Rear half of a small lamp on a toy car's nose; 20,000 a year, indoor use.

Datum: centre of the seam with the front half, z toward the light. The front half is 29.9 mm square with R5 corners and 1.6 mm walls. It has four spring loops, 4.8 mm wide, which reach 3.6 mm behind the seam at x ±8.3, inside the top and bottom walls. Each stands 1 mm clear of its wall, and has an opening 2.6 mm wide that ends 2.4 mm behind the seam. A board 26.2 mm wide, 21.6 mm high and 1.2 mm thick lies on the seam plane, and a piece held in the front half presses it down.

The lamp stands on one peg of our brick system, 4.15 mm long, which enters from below at x 0, z -5 (hole 7.3 mm, counterbore 8 x 0.9 mm). A child should be able to add a piece on top in the same way.

Three 1.4 mm wires enter from the +x side at z -4. They carry a crimp ring, 5.2 mm across and 2 mm long, that must take a pull.

This is a shallow tray, 29.9 mm square and 10 mm deep, with 1.6 mm walls. Ten millimetres puts the peg's axis at z -5 in the middle of the depth.

The peg needs more plastic than a 1.6 mm wall, so a block stands inside the bottom wall with a socket 4.5 mm deep. A matching block at the top gives the child a second socket. Both blocks end at the seam and so carry the board's edges. Small steps on them rise 1.1 mm and locate the board and the front half.

The four loops ride over ramped ribs and drop in behind them. A window through the wall at each rib lets a thin tool release the loop.

The wires enter through a notch in the side wall. Behind it a pocket traps the crimp ring, so a pull ends in the wall and not at the solder joints. The notch's sides lean by 4 degrees, so the mould halves can close on each other there. ABS, injection moulded, suits the snaps and the press fit.

The part in build123d (millimetres):

```python
"""Lamp back."""

import functools
import math
from build123d import *

GRID = 10
DRAFT, FULL_DRAFT = 0.7, 1
SHUT_OFF = 4  # lean of a notch, along which the halves of a mould close on each other
HOLE = 7.3  # peg hole, at its waist
MOUTH, MOUTH_DEPTH = 8, 0.9  # counterbore
STUD = 4.5  # depth of a peg socket
WALL = 1.6
BARB, CATCH, SNAP_PLAY = 0.5, 2.4, 0.15  # snap: how deep it catches, how far below the seam, and its play
WINDOW = (4.4, 1.5)  # the window under a shell's catch
LOOP_GAP = 1
CATCH_W = 2.3
SIDES = (1, -1)  # the two ways along x or y
BOX_R = 5
STOP_D, STOP_L = 5.2, 2  # crimp ring on a lead, behind the wall that the lead passes
LAMP = (29.9, 29.9)
LAMP_HOOK = 8.3
SHELL = 10
SMALL_BOARD_T = 1.2
LEAD_Z = -4  # where a lead enters
CUT, KEEP = Mode.SUBTRACT, Mode.INTERSECT


def lean(height, angle=DRAFT):
    return height * math.tan(math.radians(angle))


def drafted(sketch, z0, z1, angle=DRAFT):
    """The sketch raised from z0 to z1, narrowing on the way."""
    start = Plane((0, 0, z0), z_dir=(0, 0, z1 - z0))
    solids = [Solid.extrude(Pos(0, 0, z0) * face, (0, 0, z1 - z0)) for face in sketch.faces()]
    if angle:
        solids = [s.draft([f for f in s.faces() if f.bounding_box().size.Z > abs(z1 - z0) / 2], start, angle) for s in solids]
    return Compound(solids)


def turned(*points):
    """A solid of revolution about z, from (radius, z) points."""
    with BuildPart() as body:
        with BuildSketch(Plane.XZ):
            Polygon(*points, align=None)
        revolve(axis=Axis.Z)
    return body.part


def slab(x0, x1, y0, y1, radius=0):
    with BuildSketch() as outline:
        with Locations(((x0 + x1) / 2, (y0 + y1) / 2)):
            RectangleRounded(abs(x1 - x0), abs(y1 - y0), radius) if radius else Rectangle(abs(x1 - x0), abs(y1 - y0))
    return outline.sketch


def block(x0, x1, y0, y1, z0, z1):
    return drafted(slab(x0, x1, y0, y1), z0, z1, 0)


def across(points, width):
    """A (y, z) outline extruded along x, both ways."""
    with BuildPart() as body:
        with BuildSketch(Plane.YZ):
            Polygon(*points, align=None)
        extrude(amount=width / 2, both=True)
    return body.part


@functools.cache
def socket(depth, waist=STUD):
    """The system's hole from a face at z = 0 down, entered from one side; it has its nominal size at the depth waist."""
    r = HOLE / 2 + lean(waist - MOUTH_DEPTH, FULL_DRAFT)
    return turned((0, 0.2), (MOUTH / 2, 0.2), (MOUTH / 2 - 0.02, -MOUTH_DEPTH), (r, -MOUTH_DEPTH), (r - lean(depth - MOUTH_DEPTH, FULL_DRAFT), -depth), (0, -depth))


def snap_catch(depth):
    """The rib on this half's wall, placed like the front half's loop. The loop rides over its ramp, and drops in where the window cuts it."""
    y = -LOOP_GAP - BARB
    with BuildPart() as catch:
        add(across([(0.4, -0.15), (0.2 - LOOP_GAP, -0.15), (y, -1.6), (y - lean(depth), -depth), (0.4, -depth)], CATCH_W + 1))
        add(drafted(slab(-CATCH_W / 2 - lean(depth - CATCH), CATCH_W / 2 + lean(depth - CATCH), -3, 1), -depth, 0), mode=KEEP)
    return catch.part


def hook_window():
    """The window through wall and catch, placed like the loop."""
    return block(-WINDOW[0] / 2, WINDOW[0] / 2, -LOOP_GAP - BARB - 0.2, 3, SNAP_PLAY - CATCH - WINDOW[1], SNAP_PLAY - CATCH)


def facing(x, y, z, outward):
    """A place on a wall whose outside looks toward the given angle from +x."""
    return Location((x, y, z), (0, 0, outward - 90))


def module_outline(size, inset=0):
    x, y = size[0] / 2 - inset, size[1] / 2 - inset
    return slab(-x, x, -y, y, BOX_R - inset)


def module_hooks(size, x):
    return [facing(s * x, t * (size[1] / 2 - WALL), 0, 90 * t) for s in SIDES for t in SIDES]


def module_sockets(size, xs):
    return [Location((x, t * size[1] / 2, -GRID / 2), (-90 * t, 0, 0)) for x in xs for t in SIDES]


def lead_notch(size, s):
    return drafted(slab(s * (size[0] / 2 - 6), s * (size[0] / 2 + 2), -2.2, 2.2), 0, -6.6, SHUT_OFF)


size = LAMP
hook_x = LAMP_HOOK
socket_xs = (0,)
lead_side = 1

edge = size[1] / 2
with BuildPart() as back:
    add(drafted(module_outline(size), 0, -SHELL))
    fillet(back.faces().sort_by(Axis.Z)[0].edges(), 0.5)
    add(drafted(module_outline(size, WALL), 0, WALL - SHELL), mode=CUT)
    for x in socket_xs:
        for t in SIDES:  # the sockets' blocks also carry the board
            add(drafted(slab(x - 5.1, x + 5.1, t * (edge - 5.7), t * (edge - 0.8)), WALL - SHELL, 0))
            add(drafted(slab(x - 3, x + 3, t * (edge - 3.9), t * (edge - WALL - 0.1)), 0, SMALL_BOARD_T - 0.1))  # locates board and front shell
    with Locations(*module_sockets(size, socket_xs)):
        add(socket(STUD), mode=CUT)
    with Locations(*module_hooks(size, hook_x)):
        add(snap_catch(SHELL - WALL + 0.3))
        add(hook_window(), mode=CUT)
    wall, half = size[0] / 2 - WALL, STOP_D / 2 + 0.25  # a pocket for the lead's stop
    add(drafted(slab(lead_side * (wall - STOP_L - 1.5), lead_side * (wall + 0.6), -half - 1.2, half + 1.2), WALL - SHELL, -0.2))
    add(drafted(slab(lead_side * (wall - STOP_L - 0.35), lead_side * wall, -half, half), 0, LEAD_Z - half), mode=CUT)
    add(lead_notch(size, lead_side), mode=CUT)

result = back.part
```
